This post holds the swivelling catch that keeps a spray tank's filler lid shut.

- Datum: the post's seat, on the catch's axis. It lies 1 mm above the tank, on the flanges of two rubber well nuts that take the screws.
- Two M4 screws hold it down, 18 mm either side of the axis.
- The catch is a 3 mm plate with a 6.5 mm hole. Its underside runs 44 mm above the seat, level with the lid's top.
- On the catch lies a light wave washer, which presses with 15 N when squeezed to 0.6 mm. An M4 × 16 screw with a 9 × 0.8 mm washer closes the stack.
- The catch must keep turning by hand however hard that screw is tightened.
- The shut lid's edge is 12 mm from the axis.
- The gasket, squeezed by 1 mm, pushes the catch up with about 75 N, some 28 mm from the axis.
- It is splashed with pesticide and stands in the sun. 400 a year.

The screw must clamp something other than the catch. So the post ends in a spigot of 6.2 mm that rises through plate and wave washer to 46.4 mm, exactly 42.8 + 3 + 0.6. The screw's washer lands on the spigot, and only the wave washer presses on the catch.

Below the spigot the column is 14 mm across. Its shoulder carries the catch and leaves 5 mm to the lid. The gasket tries to tip the catch over the far edge of that shoulder, 7 mm behind the axis. This loads the screw with 75 × 35 / 7 = 375 N. The M4 thread is 17 mm deep, so the screw's 15.2 mm don't bottom in it.

The wave washer goes flat under that load, to some 0.2 mm, and gives the catch 0.4 mm of play. The catch tips until the front of the screw's washer stops it, 11.5 mm from the shoulder's far edge, and over the lid it rises by 0.4 × 35 / 11.5 = 1.2 mm. On a column of 44 mm that would undo the gasket's whole squeeze of 1 mm. So the column ends 1.2 mm lower, at 42.8 mm, and the tipped catch holds the lid's top at 44 mm.

That alone isn't enough, because the well nuts are too soft to keep the post upright. Their flanges are 11 mm across, 1 mm thick and lie over 8 mm holes, and the gasket tips the post with 75 × 28 = 2100 N mm. On the flanges alone, this would put some 11 MPa on their edges, which presses such rubber almost flat. A foot that ended 8 mm behind the axis could sink 1 mm to the tank there, and that would free the lid to rise by 28 / 8 = 3.5 mm. So the foot reaches 25 mm behind the axis and stands on the tank there, on a ledge 1 mm high. The two well nuts then hold 75 × 53 / 25 = 159 N between them. Their rubber still stretches a little, so the gasket's squeeze must be measured on the first tank.

The foot is 33 × 48 mm and 5 mm thick, with 4.5 mm holes for the screws. The ledge under its back edge is 4 × 40 mm. One post per aircraft doesn't pay for a mould, so it is milled. Acetal would give the catch a smooth bearing, but its spigot can't take a screw tightened at will. The washer bears on only 15.7 mm² of it, and a stainless M4 of class 70 pulls 3.95 kN before it yields. That makes 250 MPa, where acetal gives way at about 70: the spigot would be crushed and the catch clamped. The post is therefore milled from aluminium 6061-T6, which stands about 275 MPa, and anodised.

The model, in CadQuery, has the lid toward +x:

```python
"""Catch post, of aluminium 6061-T6. The catch turns on its spigot; the lid lies toward +x, and a ledge behind stands on the tank."""

import cadquery as cq

TANK_TOP = 131
LID_TOP = 176
POST_SCREW_Y = 18
PITCH = {3: 0.5, 4: 0.7, 5: 0.8, 6: 1, 8: 1.25, 10: 1, 13: 1}  # M10 and M13 are fine threads

WELL_NUT_FLANGE, POST_FOOT_T = 1, 5
POST_Z = TANK_TOP + WELL_NUT_FLANGE
POST_FOOT_L = 2 * POST_SCREW_Y + 12
POST_FOOT_X, POST_LEDGE_W = (-25, 8), 4  # the ledge under the back edge is as high as the well nuts' flanges
CATCH_T = 3
CATCH_SPRING_T = 0.6
CATCH_PIVOT_D = 6.2
CATCH_RISE = 1.2  # over the lid, as the gasket tips the catch
CATCH_POST_H = LID_TOP - POST_Z - CATCH_RISE
CATCH_PIVOT_TOP = CATCH_POST_H + CATCH_T + CATCH_SPRING_T

foot = (
    cq.Workplane("XY")
    .moveTo(sum(POST_FOOT_X) / 2, 0)
    .rect(POST_FOOT_X[1] - POST_FOOT_X[0], POST_FOOT_L)
    .extrude(POST_FOOT_T)
    .edges("|Z")
    .fillet(4)
    .faces(">Z")
    .workplane(origin=(0, 0, 0))
    .pushPoints([(0, -POST_SCREW_Y), (0, POST_SCREW_Y)])
    .hole(4.5)
)
ledge = cq.Workplane("XY", origin=(POST_FOOT_X[0], 0, -WELL_NUT_FLANGE)).box(
    POST_LEDGE_W, POST_FOOT_L - 8, WELL_NUT_FLANGE, centered=(False, True, False)
)
column = cq.Workplane("XY").circle(7).extrude(CATCH_POST_H)
pivot = cq.Workplane("XY").circle(CATCH_PIVOT_D / 2).extrude(CATCH_PIVOT_TOP)

# a blind thread is drilled three pitches deeper
post = (
    foot.union(ledge)
    .union(column)
    .union(pivot)
    .faces(">Z")
    .workplane(origin=(0, 0, 0))
    .cboreHole(4 - PITCH[4], 4, 17, 17 + 3 * PITCH[4])
)

result = post
```
